- Two a year are needed, for the drill frame under a rover.
- The part keeps the lower ends of two upright rails at their distance when the frame's feet press on uneven ground.
- Datum: midway between the rails, on their front faces; x across, y up.
- Rails: slotted bars 20 × 20, axes at x ±65, front faces level, slots 6 wide with M4 nuts at y 0.
- Other plates on the same faces end at y −12. The next pair of rails starts at x ±105.
- A drill 54 mm in diameter passes in front, with its axis 50 ahead of the faces.
- Load: 150 N along x, either way, from a foot that slides under 300 N at a friction of 0.5.
- Wet soil and grit.

The load is small and runs straight along the part, so a flat strip does. It is laser-cut from 3 mm 5052-H32 and anodised against wet soil.

At a screw hole (18 − 4.5) × 3 = 40 mm² are left, and 150 N make under 4 MPa. Pushed instead of pulled, the 130 mm between the screws would buckle only at about 1.6 kN.

The strip is 18 mm high, which keeps its lower edge 3 mm above the plates below. At 150 mm long it ends level with the rails' outer sides. The corners are rounded to 6 mm.

One 4.5 mm hole at each end takes an M4 screw into the slot's nut. With the screw head the tie stands about 5 mm out, of the 23 mm that the drill leaves.

The part in CadQuery (millimetres):

```python
"""Cross tie. Here x runs up and y across, the other way about than in the brief; z = 0 lies on the rails' front faces."""

import cadquery as cq

CLEAR = {2.5: 2.9, 3: 3.4, 4: 4.5, 5: 5.5, 6: 6.6, 8: 9, 10: 11}  # clearance holes
BAR = 20  # profile 20 x 20, slot 6
INNER_Y = 65
FOOT_PLATE_T = 3


def make_cross_tie():
    return (
        cq.Workplane("XY")
        .rect(18, 2 * INNER_Y + BAR)
        .extrude(FOOT_PLATE_T)
        .edges("|Z")
        .fillet(6)
        .pushPoints([(0, INNER_Y), (0, -INNER_Y)])
        .circle(CLEAR[4] / 2)
        .cutThruAll()
    )


result = make_cross_tie()
```
